This plate joins a drone motor to the plastic mount at the end of its arm. Datum: the motor's axis, x pointing outward along the arm.

- **Motor, above:** a flat foot 41 mm across and 3.5 mm thick, tapped M3 at x = ±9.5 and at y = ±12.5. Screws are 5 mm long, from below. The shaft and its 7 mm retaining ring stand 2.2 mm out of the foot.
- **Mount, below:** a rim 44 mm wide with M2.5 screws at (21.5, ±16.3) and (−37, ±12.7). The tube's clamp rises between the rear pair, from (−29.5, ±4) to (−35.5, ±11) and on rearward. Each rear screw sits in a round pocket of 3.4 mm radius. In front, the mount's nose rises 4 mm above the rim, from x = 27 outward.
- **Leads:** three leads with a fitted plug, 11.5 × 5.2 mm, pass down behind the foot, near (−24, −5).

The motor pulls up with 15 N and twists with 0.3 N·m. Keep the plate cheap. 12,000 a year.

A flat plate does this job, so it is routed and drilled from phenolic laminate sheet, which costs little and needs no mould. At 1.5 mm thick, a 5 mm screw passes the plate and fills all 3.5 mm of the foot's thread. The pull is under 4 N per motor screw.

The 10 mm centre hole clears the retaining ring by 1.5 mm all round. The lead slot is 7.4 × 15 mm, so the finished plug goes through and the leads need no soldering at assembly.

At the rear the outline splits into two tongues that pass the tube's clamp and end inside the screw pockets. Where the clamp's flank meets each pocket, a corner of the clamp stands out to about (−34.9, ±10.04). A tongue with its inner edge straight along y = ±9.9 would run just over 0.1 mm into it, so that edge slopes outward to (−34, ±10.4), which leaves a gap of about 0.25 mm there. Only a 1.5 mm strip is left between slot and notch; it lies away from the path between motor screws and mount screws. The plate is 40.8 mm wide, so its edge stays inside the 44 mm rim. The outline's corners are rounded to 1.3 mm, which the cutter needs in the notch.

The part in CadQuery (millimetres):

```python
"""Motor plate."""

import cadquery as cq

route_r = 1.3  # least corner of a routed plate
m25_clear = 2.7
m3_clear = 3.2
ear_y = 12.7
ear_x = (-62.5, -37)
nose_screw = (21.5, 16.3)
motor_plate_t = 1.5
motor_plate_half = [(-29.1, 4.2), (-34, 10.4), (-38.2, 9.9), (-39.8, 11.6), (-39.8, 13.9), (-38, 15.6), (-33.5, 16), (-24, 20.4), (11, 20.4), (26.8, 19.4)]
lead_slot = (-23.9, -5, 7.4, 15)  # middle, length along and across the arm
foot_holes = [(9.5, 0), (0, 12.5), (-9.5, 0), (0, -12.5)]  # motor foot, 19 x 25 pattern


def both_sides(half):
    """An outline that is symmetric about X, from its half above that axis."""
    return half + [(x, -y) for x, y in half[::-1] if y]


ear_places = [(x, s * ear_y) for x in ear_x for s in (1, -1)]
nose_places = both_sides([nose_screw])


def make_motor_plate():
    slot = (
        cq.Workplane("XY")
        .box(*lead_slot[2:], motor_plate_t, centered=(True, True, False))
        .edges("|Z")
        .fillet(2)
        .translate((*lead_slot[:2], 0))
    )
    return (
        cq.Workplane("XY")
        .polyline(both_sides(motor_plate_half))
        .close()
        .extrude(motor_plate_t)
        .edges("|Z")
        .fillet(route_r)
        .cut(slot)
        .faces(">Z")
        .workplane(origin=(0, 0, 0))
        .hole(2 * 5)
        .pushPoints(foot_holes)
        .hole(m3_clear)
        .pushPoints(ear_places[2:] + nose_places)
        .hole(m25_clear)
    )


result = make_motor_plate()
```
